It insulates and positions the three contacts of a C19 connector, and anchors its latch. Datum: connector face y = 0, cord toward +y, latch up, z = 0 on the axis.

- Inlet blades, 6 x 2 mm, at (x, z) = (±6.5, 4) and (0, -4), up to 0.5 off position.
- Contacts: 8.1 wide, 4.0 high, y 7.0 to 30.4. They reach 3.3 to one side of the blade's axis and 4.8 to the other, toward the middle for the upper pair. They load from behind and must float.
- Latch flange 14.4 wide, 1 thick, on z = 7.8, y 4.5 to 34, with a window 8.4 wide, y 7.5 to 33. It pulls toward the face with 100 N.
- A rear cover fits over the last 4 mm and must stay on during handling.
- A soft nose, 28 x 20, is then moulded round it at 10 MPa.
- 100,000 a year.

Stiffness under melt pressure and flame retardance point to PBT-GF30 V0, injection moulded with its pockets open to the rear. The outline is 24.6 x 17 mm, which leaves 1.5 mm or more of soft nose. Outer walls are about 2 mm, but only 1.45 over the upper pockets, under the latch; that is the place to check after the first overmoulding.

Pockets of 9 x 4.7 mm let the contacts float, and their front wall at y = 6.7 stops them when blades withdraw. The slots narrow to 6.4 x 2.6, or 7.2 x 2.6 for earth, and have 0.4 mm lead-ins, so a blade 0.5 off position still enters.

A key 8.2 wide and 1 high stands in the latch's window and takes its pull: 100 / 8.2 = 12 MPa. Two barbs, 0.45 high and below the axis, hold the rear cover and let it snap on one way up only. Two hollows beside the earth pocket keep the walls even.

CAD program (CadQuery, mm):

```python
"""Contact carrier."""

import cadquery as cq

FINE_DRAFT = 0.5
PLAY = 0.2  # between mouldings that the overmoulds then lock
POLE_PITCH, EARTH_DROP = 13, 8  # IEC 60320 C19
SLOT_H, SLOT_WS, SLOT_RIM, FACE_SKIN = 2.6, (6.4, 6.4, 7.2), 1, 4  # line, neutral, earth
LEAD_IN = 0.4  # takes up the nose's play in the inlet
POLES = ((-POLE_PITCH / 2, EARTH_DROP / 2), (POLE_PITCH / 2, EARTH_DROP / 2), (0, -EARTH_DROP / 2))
POCKET_SIDES = (1, -1, 1)  # the neutral contact is turned over
CARRIER_W, CARRIER_H, CARRIER_R, CARRIER_END, SPIGOT_L = 24.6, 17, 2.3, 38, 4  # walls of 2, and 1.5 under the latch
POCKET_W, POCKET_H, POCKET_SHIFT, POCKET_FRONT = 9, 4.7, 0.6, 6.7  # IEC 60320 first touch, 6.45 to 8 behind the face
HOLLOW_AT, HOLLOW_SIZE = (8.4, -3.3), (4.2, 6)
BARB_Y, BARB_Z, BARB_L, BARB_W, BARB_H = 35.3, -2, 0.8, 3, 0.45  # off centre, so that the cover snaps on one way up
SEAT_Z = 7.8
FLANGE_W = 14.4
FLANGE_T = 1
KEY_Y = 24
KEY_H = 1
FRAME_YS = (6, 34)
FRAME_END_T = 1
WINDOW_W = 8.4  # width of the window in the latch; the key fits it with play


def across(y):
    """A workplane with x to the right and z up; extrusions run toward the face."""
    return cq.Workplane("XZ", origin=(0, y, 0))


def rounded(width, height, radius):
    return cq.Sketch().rect(width, height).vertices().fillet(radius)


def slots(rim, depth, taper):
    """The three slot outlines, extruded from the face toward the rear."""
    openings = cq.Sketch()
    for (x, z), width in zip(POLES, SLOT_WS):
        openings = openings.push([(z, x)]).rect(SLOT_H + 2 * rim, width + 2 * rim).reset()
    openings = openings.vertices().fillet(0.3)
    return cq.Workplane("ZX").placeSketch(openings).extrude(depth, taper=taper)


def carrier_outside():
    section = rounded(CARRIER_W, CARRIER_H, CARRIER_R)
    front = across(CARRIER_END - SPIGOT_L).placeSketch(section).extrude(CARRIER_END - SPIGOT_L - FACE_SKIN, taper=FINE_DRAFT)
    spigot = across(CARRIER_END).placeSketch(section).extrude(SPIGOT_L)
    # the latch's seat
    seat = (
        across(FRAME_YS[1])
        .polyline([
            (-FLANGE_W / 2, SEAT_Z),
            (FLANGE_W / 2, SEAT_Z),
            (FLANGE_W / 2 + FLANGE_T, SEAT_Z + FLANGE_T),
            (-FLANGE_W / 2 - FLANGE_T, SEAT_Z + FLANGE_T),
        ])
        .close()
        .extrude(FRAME_YS[1])
    )
    # a key in the latch's window takes its pull
    key = cq.Workplane("XY", origin=(0, KEY_Y, SEAT_Z)).box(
        WINDOW_W - PLAY, FRAME_YS[1] - FRAME_END_T - PLAY / 2 - KEY_Y, KEY_H, centered=(True, False, False)
    )
    # a barb on each side holds the rear cover on
    barbs = (
        cq.Workplane("XY", origin=(0, 0, BARB_Z))
        .polyline([
            (-CARRIER_W / 2 - BARB_H, BARB_Y),
            (CARRIER_W / 2 + BARB_H, BARB_Y),
            (CARRIER_W / 2, BARB_Y + BARB_L),
            (-CARRIER_W / 2, BARB_Y + BARB_L),
        ])
        .close()
        .extrude(BARB_W / 2, both=True)
    )
    return (
        front.union(spigot)
        .union(slots(SLOT_RIM, FACE_SKIN, -FINE_DRAFT))
        .cut(seat)
        .union(key)
        .union(barbs)
    )


def carrier_room():
    """Three contact pockets, and two hollows that keep the walls even."""
    depth = CARRIER_END - POCKET_FRONT
    pockets = (
        across(CARRIER_END)
        .pushPoints([(x + side * POCKET_SHIFT, z) for (x, z), side in zip(POLES, POCKET_SIDES)])
        .placeSketch(rounded(POCKET_W, POCKET_H, 0.4))
        .extrude(depth, taper=FINE_DRAFT)
    )
    hollows = (
        across(CARRIER_END)
        .pushPoints([HOLLOW_AT, (-HOLLOW_AT[0], HOLLOW_AT[1])])
        .placeSketch(rounded(*HOLLOW_SIZE, 0.8))
        .extrude(depth, taper=FINE_DRAFT)
    )
    return pockets.union(hollows)


def make_contact_carrier():
    carrier = carrier_outside().cut(carrier_room()).cut(slots(0.06, POCKET_FRONT, FINE_DRAFT))
    mouths = [edge for rim in carrier.faces("<Y").vals() for wire in rim.innerWires() for edge in wire.Edges()]
    return carrier.newObject(mouths).chamfer(LEAD_IN)


result = make_contact_carrier()
```
